When the user opens the hand, something must keep a caulking gun's push rod from sliding back, until a thumb frees it. That is this part's job.

From the rod's axis: the rod is a 6 mm cold-drawn hexagon in C45, flats at top and bottom, 6.93 mm across its side corners. A hook on the body, 13.2 mm above the axis, stops the part's top from moving back; its flank leans 15 degrees. A spring of 12.3 mm outside diameter, on the rod, pushes the part rearward with 11 N. The thumb reaches it from behind, under the rod, and presses forward toward the grip.

The sealant pushes the rod back with up to 1,200 N, normally 500 N. The hold must work at a friction of 0.12. With no pressure, the thumb should need less than 20 N. Expect damp and dirt. Yearly need: 200,000.

The hook and spring already tilt whatever sits on the rod, so a single plate with a hole can do the holding. It is C45, blanked, hardened to bite the softer rod, and zinc plated.

Thickness decides the grip. At 2 mm, with a hole 6.45 mm high, the biting edges lie 3.1 mm apart along the rod, and the friction needed is 3.1 / (2 x 13.2) = 0.12. At 3 mm it would be 0.14, and the rod would slip. The plate leans 10 degrees, less than the hook's flank, so it rocks on its top edge.

The hole is 7.6 mm wide, clear of the rod's side corners, and is shaved to leave sharp edges. A width of 24 mm makes up for the thin sheet beside the hole.

The tab reaches 29.5 mm under the axis, with rounded corners for the thumb. Pressed 22 mm down, it needs 11 x 13.2 / 35 = 4 N without pressure. Against 500 N it takes about 40 N more at a friction of 0.15, and twice that at 0.2.

The model, in CadQuery:

```python
"""Release plate."""

from math import acos, atan2, cos, hypot, sin
import cadquery as cq

HOOK = (65.1, 13.2)
ROD_AF = 6
PLATE_HOLE_W, PLATE_HOLE_R, RELEASE_HOLE_H = 7.6, 2, 6.45  # clear of the slanting flats, which would wedge
RELEASE_T, RELEASE_TAB = 2, 29.5
RELEASE_W, RELEASE_TOP_R, RELEASE_TAB_R = 24, 7, 11
LEAN = acos(ROD_AF / hypot(RELEASE_HOLE_H, RELEASE_T)) - atan2(RELEASE_T, RELEASE_HOLE_H)  # where it bites
RELEASE_TOP = (HOOK[1] - RELEASE_T / 2 * sin(LEAN)) / cos(LEAN)

hole = cq.Workplane("XY").box(PLATE_HOLE_W, RELEASE_HOLE_H, RELEASE_T).edges("|Z").fillet(PLATE_HOLE_R)

plate = (
    cq.Workplane("XY", origin=(0, -RELEASE_TAB, 0))
    .box(RELEASE_W, RELEASE_TOP + RELEASE_TAB, RELEASE_T, centered=(True, False, True))
    .faces("<Y").edges("|Z").fillet(RELEASE_TAB_R)
    .faces(">Y").edges("|Z").fillet(RELEASE_TOP_R)
    .cut(hole)
)

result = plate
```
